The last intermediate gear of a miniature gearbox runs on a fixed 0.685 mm pin between a plate (the datum) and a collar 4.00 mm in front of it. On an axis 3.606 mm away, a 13-tooth pinion (shift +0.7) drives it at 1.00 to 2.15 mm, to be slowed 2.69 times, and it turns a 38-tooth output wheel (shift -0.45) at 2.375 to 3.975 mm, 3.8 times slower again; a wheel of 2.87 mm tip radius also spins there, at 0.30 to 1.00 mm, and must not be touched. All teeth are steel, module 0.15, 20 degrees, greased; the output sees 0.18 N m for moments, the shop's finest hob is module 0.3, and 1,000,000 gears are made a year.

Working back from the output, the tooth force is 0.18 / 0.00285 = 63 N, the highest in the train. I therefore want hard steel and no joint between wheel and pinion: one moulding in 42CrMo4 powder, hardened.

The ratios ask for 35 and 10 teeth. Ten teeth would be undercut without a shift of at least 0.41, so the pinion has +0.45. It covers all but 0.025 mm of the output wheel's width, and 0.27 mm of metal remains between its roots and the 0.7 mm bore.

The 0.8 mm wheel sits at 1.30 to 2.10 mm, between the spinning wheel and the output wheel, with about 0.3 mm to each. A hub 1.25 mm long holds it there. The hub is 1.3 mm across because the spinning wheel passes only 0.08 mm from it. Overall length is 3.9 mm, leaving 0.05 mm at each end.

CAD program (FreeCAD, mm):

```python
"""Third cluster gear. The wheel's rear face lies on z = 0, 1.30 mm in front of the plate; +z points to the collar."""

import FreeCAD as App
import Part
from FreeCAD import Vector
from math import acos, cos, pi, radians, sin, tan

MODULE, PRESSURE_ANGLE, ROOT_ROUND = 0.15, 20, 0.5


class Gear:
    def __init__(self, teeth, shift, addendum, dedendum, thinning):
        self.teeth = teeth
        self.shift = shift
        self.addendum = addendum
        self.dedendum = dedendum
        self.thinning = thinning


WHEEL_3 = Gear(35, -0.7, 1.1, 1.15, 0.1)
PINION_3 = Gear(10, 0.45, 0.9, 1.3, 0.1)
PIN_BORE = 0.7  # runs on the 0.685 pin
BORE_EDGE = 0.05
WHEEL_3_W, CLUSTER_3_L = 0.8, 2.65
HUB_3_D = 1.3
HUB_3_L = 1.25


def polar(radius, angle):
    return Vector(radius * cos(angle), radius * sin(angle), 0)


def gear_outline(gear):
    """Spur teeth, the first one on +X."""
    teeth, pressure = gear.teeth, radians(PRESSURE_ANGLE)
    pitch_r = MODULE * teeth / 2
    base_r = pitch_r * cos(pressure)
    tip_r = pitch_r + MODULE * (gear.shift + gear.addendum)
    root_r = pitch_r + MODULE * (gear.shift - gear.dedendum)
    thickness = MODULE * (pi / 2 + 2 * gear.shift * tan(pressure) - gear.thinning)

    def half_angle(radius):
        roll = acos(min(base_r / radius, 1))
        return thickness / (2 * pitch_r) + tan(pressure) - pressure - tan(roll) + roll

    form_r = root_r + MODULE * ROOT_ROUND
    radii = (form_r, (form_r + tip_r) / 2, tip_r)  # a flank is the arc through three points of its involute
    edges = []
    for k in range(teeth):
        middle, step = 2 * pi * k / teeth, 2 * pi / teeth
        rising = [polar(r, middle - half_angle(r)) for r in radii]
        falling = [polar(r, middle + half_angle(r)) for r in reversed(radii)]
        following = polar(form_r, middle + step - half_angle(form_r))
        edges += [
            Part.Arc(*rising).toShape(),
            Part.Arc(rising[-1], polar(tip_r, middle), falling[0]).toShape(),
            Part.Arc(*falling).toShape(),
            Part.Arc(falling[-1], polar(root_r, middle + step / 2), following).toShape(),
        ]
    return Part.Face(Part.Wire(edges))


stock = 0.0
large = WHEEL_3
width = WHEEL_3_W
small = PINION_3
length = CLUSTER_3_L
turn = -180 / WHEEL_3.teeth
bore = PIN_BORE
mouth = BORE_EDGE
hub = (HUB_3_D, HUB_3_L)

wheel = gear_outline(large).extrude(Vector(0, 0, width))

pinion = gear_outline(small).extrude(Vector(0, 0, length - width))
pinion.Placement = App.Placement(Vector(0, 0, width), App.Rotation(Vector(0, 0, 1), turn))

boss = Part.makeCylinder(hub[0] / 2, hub[1], Vector(0, 0, -hub[1]))
body = wheel.fuse(pinion).fuse(boss).removeSplitter()

hole = Part.makeCylinder(bore / 2 - stock, length + hub[1] + 2, Vector(0, 0, -hub[1] - 1))
sink_r = bore / 2 + mouth
sink = Part.makeCone(0, sink_r, sink_r, Vector(0, 0, length - sink_r))  # 90 degrees

result = body.cut(hole).cut(sink)
Part.show(result)
```
